Folding arm of a toy drone, 400,000 a year. Datum: hinge axis, x outward, z up, arm open.
- Hinge: 2 mm steel pin between cheeks 17.2 mm apart.
- Stops: open, a face at x = -1.4, z = 2.3 to 4.1; folded 80 degrees down, an edge at x = -1.6, z = -2.9.
- A greased spring leaf, 4.8 mm tall, stands behind the hinge with its free face at x = -2.8; about 27 N/mm. It must hold the arm at both ends with at least 15 N·mm.
- Outside: sphere of radius 50 centred at x = 35.05, z = -31.57.
- Motor: 7 mm, axis x = 48, back end at z = 8, pushing up with up to 10 N. A cover under the arm carries it, screwed at x = 34.5.
- Guard ring: two screws at x = 16.9, y = ±11.8; 10 N upward at x = 78.
- Two 0.8 mm motor leads must cross the hinge.

The guard's 10 N at 78 mm puts 0.78 N·m into the root. A 1 mm skin alone would fold, so two girders, about 2.3 mm thick and 5 mm deep with the skin, run from the ring's screws to the knuckle. Their ends are the heels that land on the folded stop.

The spring works on two lobes of 1.4 mm radius, centred 2.7 mm from the pin. They sit 45 degrees below it when open and 35 above when folded. The leaf is bent about 0.4 mm and then 0.7 mm, which gives about 21 and 29 N·mm, each time toward the stop.

A 2.4 mm groove between the lobes takes the leads under the pin, and two ribs carry them on along the arm. Three fins at the motor's back take its push. Slots and a window vent the top.

I mould it in ABS, parted along the rim, with two slides for the 2.2 mm bore.

The model, in build123d:

```python
"""Arm."""

import functools
import math
from build123d import *

BALL_R, BALL_Z = 50, 43
HINGE_R, HINGE_Z = 25, 83
FOLD = 80
ROTOR_X = 48  # from the hinge
WALL, RIB_T, DRAFT, RIB_DRAFT, PLAY = 0.9, 1.2, 1, 0.6, 0.1
SHORT_SCREW, LONG_SCREW = 4, 5
PILOT_D = 1.1
CLEAR_D = 1.6
TIP_ROOM = 0.5
CROWN_EDGE = 23.6  # the open stop, from the drone's centre; the arm's shoulder butts on it, and it takes the lift
CHEEK_Y = 8.65
CAP_SEAT = 5.6
PIN_BORE = 2.2
LEAD_IN = 0.3
KNUCKLE_R, ROOT_BAR_X, GROOVE_HALF, GROOVE_TOP = 2.5, 1.2, 1.2, 1.2  # the leads pass under the pin in a groove
HEEL_L, HEEL_DROP = 4.2, 1.6  # the folded arm's heels land flat on the folded stop
LOBE_THROW, LOBE_R, LOBE_ANGLE, LOBE_Y = 2.7, 1.4, 45, 3.1
ARM_DEPTH, ARM_EDGE_R = 3.1, 0.5
SKIN_T = 1  # of the arm
OUTLINE_Z = 10  # the height at which the outline has these sizes
ROOT_HALF, FLARE_X, FLARE_R = 8.2, 6.3, 14
SHOULDER_OUT, SHOULDER_IN = (15.6, 15.1), (23.6, 11.1)
NECK_HALF, NECK_FROM, NECK_TO, NECK_ROOT_R, NECK_POD_R = 3.6, 23.4, 37, 6.5, 20
POD_R = 7.1
SLOT_X, SLOT_L, SLOT_W, SLOT_YS = 14.5, 8, 1, (4.6, 7.1)
WINDOW_X, WINDOW_L, WINDOW_W = 41.6, 4.6, 3.8
NECK_SCREW_X, ARM_BOSS_D, ARM_GRIP = 34.5, 3.1, 1.8
GIRDER_IN = ((0, 5.5), (7.4, 5.5), (10.4, 7.8), (23.4, 7.8))  # its inner face
GIRDER_OUT = ((0, 7.9), (5, 8), (9.8, 10.1), (23.4, 10.1))  # its outer face
GIRDER_DEPTH, FLANK_TO = 5, 12.5
CHANNEL_HALF, CHANNEL_TO, CHANNEL_RIB = 1.9, 31.3, 1.3
FIN_FROM, FIN_ANGLES = 1.9, (0, 105, -105)
SLEEVE_TOP, SLEEVE_TOP_R, SLEEVE_TOP_TAIL_R = 17, 6.1, 3.2
SLEEVE_END, SLEEVE_END_R, SLEEVE_END_TAIL_R, SLEEVE_TAIL_ANGLE = -8, 4.5, 4.2, 26
TAB_W = 7
TAB_SCREW_AT = (-1.8, -2.4)
BRIDGE_X, BRIDGE_W = 20.9, 3
MOTOR_L = 20
MOTOR_FACE_Z = -12


def polar(radius, angle):
    return radius * math.cos(math.radians(angle)), radius * math.sin(math.radians(angle))


def tan(angle):
    return math.tan(math.radians(angle))


HUB_CENTRE = Vector(0, 0, BALL_Z - HINGE_Z)
PETAL_CENTRE = Vector(-HINGE_R, 0, BALL_Z - HINGE_Z).rotate(Axis.Y, -FOLD)  # the ball's centre, as the open arm carries it
SKIN_R, RIM_R = BALL_R - SKIN_T, BALL_R - ARM_DEPTH
COVER_R = RIM_R + WALL
GIRDER_R = BALL_R - GIRDER_DEPTH
MOTOR_BACK_Z = MOTOR_FACE_Z + MOTOR_L
LOBE = Vector(polar(LOBE_THROW, 180 + LOBE_ANGLE))  # its centre, in x and z


def petal_z(radius, x, y=0):
    """Height of the open arm's sphere of that radius."""
    return PETAL_CENTRE.Z + math.sqrt(radius**2 - (x - PETAL_CENTRE.X) ** 2 - y**2)


SHOULDER_EDGE = Plane((Vector(SHOULDER_IN) + Vector(SHOULDER_OUT)) / 2, x_dir=Vector(SHOULDER_IN) - Vector(SHOULDER_OUT), z_dir=(0, 0, 1))
TAB_SCREW = SHOULDER_EDGE.from_local_coords(TAB_SCREW_AT)
ARM_SCREWS = ((TAB_SCREW.X, TAB_SCREW.Y), (TAB_SCREW.X, -TAB_SCREW.Y), (NECK_SCREW_X, 0))


def arm_screw_seat(x, y):
    return petal_z(BALL_R, x - PILOT_D / 2, y) - WALL - TIP_ROOM - LONG_SCREW


def ball(radius, centre):
    return Solid.make_sphere(radius, Plane(centre, x_dir=(0, 0, -1), z_dir=(0, 1, 0)))


def peg(d, z0, z1, at=(0, 0), draft=RIB_DRAFT):
    """A round boss or core pin of diameter d at z0, which narrows toward z1."""
    height = abs(z1 - z0)
    plane = Plane((*at, z0), z_dir=(0, 0, z1 - z0))
    return Solid.make_cone(d / 2, d / 2 - height * tan(draft), height, plane) if draft else Solid.make_cylinder(d / 2, height, plane)


def rib(length, width, z0, z1, at=(0, 0), angle=0, draft=RIB_DRAFT):
    """A block of that length and width at z0, which narrows toward z1."""
    less = 2 * abs(z1 - z0) * tan(draft)
    ends = [Plane.XY.offset(z) * Wire.make_rect(length - k, width - k) for z, k in ((z0, 0), (z1, less))]
    return Pos(*at) * Rot(0, 0, angle) * Solid.make_loft(ends, ruled=True)


def slab(x0, x1, y0, y1, z0=-BALL_R, z1=BALL_R):
    return Solid.make_box(x1 - x0, y1 - y0, z1 - z0, Plane((x0, y0, z0)))


def drafted(x0, x1, y0, y1, z0, z1):
    """A block with those sides at z0, which narrows toward z1."""
    return rib(x1 - x0, y1 - y0, z0, z1, ((x0 + x1) / 2, (y0 + y1) / 2))


def pilot(z0, depth, at=(0, 0)):
    """The hole for a tapping screw that enters at z0 and goes up, with its lead-in."""
    lead = (CLEAR_D - PILOT_D) / 2
    return peg(PILOT_D, z0, z0 + depth, at) + Solid.make_cone(CLEAR_D / 2, PILOT_D / 2, lead, Plane((*at, z0)))


def around(shape, angles=(0, 90, 180, 270)):
    return [shape.rotate(Axis.Z, angle) for angle in angles]


def both_sides(shape):
    return [shape, shape.mirror(Plane.XZ)]


def along_hinge(d, y0, y1, x=0.0):
    return Solid.make_cylinder(d / 2, abs(y1 - y0), Plane((x, y0, 0), x_dir=(0, 0, -1), z_dir=(0, y1 - y0, 0)))


@functools.cache
def arm_outline():
    to_pod = Vector(ROTOR_X - NECK_TO, -NECK_HALF)
    opening = math.degrees(math.asin(POD_R / to_pod.length) + math.atan2(to_pod.Y, to_pod.X))
    tangent = Vector(ROTOR_X, 0) + Vector(polar(POD_R, 90 + opening))
    root = -KNUCKLE_R - WALL / 2
    with BuildSketch() as outline:
        with BuildLine():
            Polyline((root, 0), (root, ROOT_HALF), (FLARE_X, ROOT_HALF), SHOULDER_OUT, SHOULDER_IN, (NECK_FROM, NECK_HALF), (NECK_TO, NECK_HALF), tangent)
            RadiusArc(tangent, (ROTOR_X + POD_R, 0), POD_R)
            mirror(about=Plane.XZ)
        make_face()
        for x, radius in ((FLARE_X, FLARE_R), (NECK_FROM, NECK_ROOT_R), (NECK_TO, NECK_POD_R)):
            fillet(outline.vertices().filter_by_position(Axis.X, x - 0.01, x + 0.01), radius)
    return outline.sketch


@functools.cache
def arm_prism(inset=0.0):
    """The arm's outline, drawn in by inset, as an upright body with draft."""
    low, high = -2 * KNUCKLE_R, 2 * OUTLINE_Z
    foot = arm_outline().wire().offset_2d((OUTLINE_Z - low) * tan(DRAFT) - inset, Kind.INTERSECTION)
    with BuildPart() as prism:
        extrude(Pos(0, 0, low) * Face(foot), amount=high - low, dir=(0, 0, 1), taper=DRAFT)
    return prism.part


def ring_joint(length, width, out=0.0, draft=0):
    """An upright block on the left shoulder's edge, where the ring meets the arm; it begins that far out, and runs inward."""
    return SHOULDER_EDGE * rib(width, length, 2 * OUTLINE_Z, -OUTLINE_Z, (0, out - length / 2), draft=draft)


def girder():
    """The deep rib that leads the ring's load from its tab to the knuckle, where it ends in a heel."""
    high = petal_z(BALL_R, NECK_FROM, ROOT_HALF)
    with BuildPart() as beam:
        with BuildSketch(Plane.XY.offset(high)):
            Polygon(*GIRDER_IN, *GIRDER_OUT[::-1], align=None)
        extrude(amount=-high - 2 * KNUCKLE_R, taper=RIB_DRAFT)
        add(ball(SKIN_R + WALL / 2, PETAL_CENTRE) & arm_prism(WALL / 3), mode=Mode.INTERSECT)
        add(ball(GIRDER_R, PETAL_CENTRE) & slab(HEEL_L, BALL_R, 0, BALL_R), mode=Mode.SUBTRACT)
        add(ball(RIM_R, PETAL_CENTRE) & slab(BRIDGE_X - BRIDGE_W / 2 - 2 * PLAY, BALL_R, 0, BALL_R), mode=Mode.SUBTRACT)
        add(slab(-BALL_R, -HEEL_DROP, 0, BALL_R).rotate(Axis.Y, -FOLD), mode=Mode.SUBTRACT)
    return beam.part


def arm_slots():
    with BuildSketch() as slots:
        with Locations([(SLOT_X, side * y) for y in SLOT_YS for side in (1, -1)]):
            SlotOverall(SLOT_L, SLOT_W)
    return slots.sketch


def knuckle(radius=KNUCKLE_R):
    return along_hinge(2 * radius, -2 * CHEEK_Y, 2 * CHEEK_Y) + slab(0, radius, -2 * CHEEK_Y, 2 * CHEEK_Y, 0, 3 * KNUCKLE_R)


def knuckle_bore():
    """One half of the pin's bore through the knuckle, with its lead-in."""
    mouth = Plane((0, ROOT_HALF - LEAD_IN / 2, 0), x_dir=(0, 0, -1), z_dir=(0, 1, 0))
    return along_hinge(PIN_BORE, 0, CHEEK_Y) + Solid.make_cone(PIN_BORE / 2, PIN_BORE / 2 + 2 * LEAD_IN, 2 * LEAD_IN, mouth)


def detent_lobes():
    """They lie below the pin when the arm is open and above it when it is folded, so the leaf presses the arm against either stop."""
    with BuildPart() as lobes:
        with BuildSketch(Plane.XZ):
            SlotCenterPoint(LOBE / 2, LOBE, 2 * LOBE_R)
        extrude(amount=LOBE_Y, both=True)
    return lobes.part


@functools.cache
def make_arm():
    skin, mid, rim = ball(SKIN_R, PETAL_CENTRE), ball(SKIN_R + WALL / 2, PETAL_CENTRE), ball(RIM_R, PETAL_CENTRE)
    wide, stop = 2 * CHEEK_Y, CROWN_EDGE - HINGE_R
    with BuildPart() as arm:
        add(arm_prism())
        add(ball(BALL_R, PETAL_CENTRE), mode=Mode.INTERSECT)
        back = arm.faces().filter_by(GeomType.SPHERE)[0].edges()
        square = [edge for edge in back if edge.center().X < -KNUCKLE_R or SHOULDER_OUT[0] + 1 < edge.center().X < SHOULDER_IN[0] - 1]
        fillet(back - square, ARM_EDGE_R)
        # The shoulder that butts on the open stop
        add(rib(-2 * stop, 2 * (ROOT_HALF - PLAY), 0, CAP_SEAT, draft=0) & ball(BALL_R, HUB_CENTRE - Vector(HINGE_R, 0, 0)))
        add([rim, slab(-BALL_R, stop, -wide, wide), slab(-BALL_R, ROOT_BAR_X, -wide, wide, z1=0)], mode=Mode.SUBTRACT)
        # The hollow underside, with the girders and the walls of the wire channel
        flank = slab(0, FLANK_TO, GIRDER_OUT[0][1] - WALL / 2, wide) - slab(GIRDER_IN[1][0], BALL_R, 0, GIRDER_OUT[2][1] - WALL / 2)
        add((arm_prism(SKIN_T) & skin & slab(ROOT_BAR_X, 2 * BALL_R, -wide, wide)) - both_sides(flank), mode=Mode.SUBTRACT)
        add(both_sides(ring_joint(3 * WALL, TAB_W + 3 * PLAY, WALL) & skin), mode=Mode.SUBTRACT)
        add(both_sides(girder()))
        add(both_sides(drafted(0, CHANNEL_TO, CHANNEL_HALF, CHANNEL_HALF + CHANNEL_RIB, SLEEVE_TOP + WALL, 0) & mid - rim))
        add(both_sides(drafted(BRIDGE_X - RIB_T / 2, BRIDGE_X + RIB_T / 2, CHANNEL_HALF + WALL / 2, ROOT_HALF, SLEEVE_TOP, OUTLINE_Z) & mid - rim))
        # Knuckle and lobes, with the groove for the leads
        add(knuckle() & arm_prism() & (mid + slab(-BALL_R, 0, -wide, wide) + along_hinge(2 * KNUCKLE_R, -wide, wide)))
        add(detent_lobes() & rib(wide, 2 * LOBE_Y, 0, -wide))
        add(rib(wide, 2 * GROOVE_HALF, -2 * KNUCKLE_R, CAP_SEAT + WALL) & skin + slab(-wide, wide, -wide, wide, z1=GROOVE_TOP) - slab(-wide, ROOT_BAR_X, -wide, wide, GROOVE_TOP), mode=Mode.SUBTRACT)
        add(both_sides(knuckle_bore()), mode=Mode.SUBTRACT)
        # Screw bosses, of which two stand on the girders and reach into the ring's tabs
        for x, y in ARM_SCREWS:
            foot = arm_screw_seat(x, y) + ARM_GRIP
            add(peg(ARM_BOSS_D, foot + 2 * SHORT_SCREW, foot, (x, y)) & mid)
            if y:
                add(rib(ARM_BOSS_D - 2 * PLAY, 2 * RIB_T, foot + 2 * SHORT_SCREW, foot, (x, y - math.copysign(RIB_T, y))) & mid)
            add(pilot(foot, LONG_SCREW - ARM_GRIP + TIP_ROOM, (x, y)), mode=Mode.SUBTRACT)
        # Three fins reach into the sleeve: they steady it, seat its rim and take the motor's thrust
        fin = rib(POD_R, RIB_T, petal_z(BALL_R, ROTOR_X), MOTOR_BACK_Z, (FIN_FROM + POD_R / 2, 0))
        pod = (sleeve_body(WALL + PLAY) & mid) + (arm_prism(WALL / 2) & mid - ball(COVER_R + PLAY / 2, PETAL_CENTRE))
        add([Pos(ROTOR_X, 0) * one & pod for one in around(fin, FIN_ANGLES)])
        # Vent slots and the pod's window
        extrude(arm_slots(), amount=BALL_R / 2, mode=Mode.SUBTRACT)
        with BuildSketch():
            with Locations((WINDOW_X, 0)):
                RectangleRounded(WINDOW_L, WINDOW_W, 0.4)
        extrude(amount=BALL_R / 2, mode=Mode.SUBTRACT)
    return arm.part


def sleeve_body(inset=0.0):
    """The motor pod: round below, and drawn out toward the hub above, where the leads leave."""
    sections = []
    for z, radius, tail in ((SLEEVE_END, SLEEVE_END_R, SLEEVE_END_TAIL_R), (SLEEVE_TOP, SLEEVE_TOP_R, SLEEVE_TOP_TAIL_R)):
        back = (radius - tail) / math.sin(math.radians(SLEEVE_TAIL_ANGLE))
        (ax, ay), (bx, by) = polar(radius - inset, 90 + SLEEVE_TAIL_ANGLE), polar(tail - inset, 90 + SLEEVE_TAIL_ANGLE)
        with BuildSketch(Plane((ROTOR_X, 0, z))) as section:
            with BuildLine():
                ThreePointArc((ax, -ay), (radius - inset, 0), (ax, ay))
                Line((ax, ay), (bx - back, by))
                ThreePointArc((bx - back, by), (inset - tail - back, 0), (bx - back, -by))
                Line((bx - back, -by), (ax, -ay))
            make_face()
        sections.append(section.sketch.face())
    with BuildPart() as body:
        loft(sections, ruled=True)
    return body.part


result = make_arm()
```
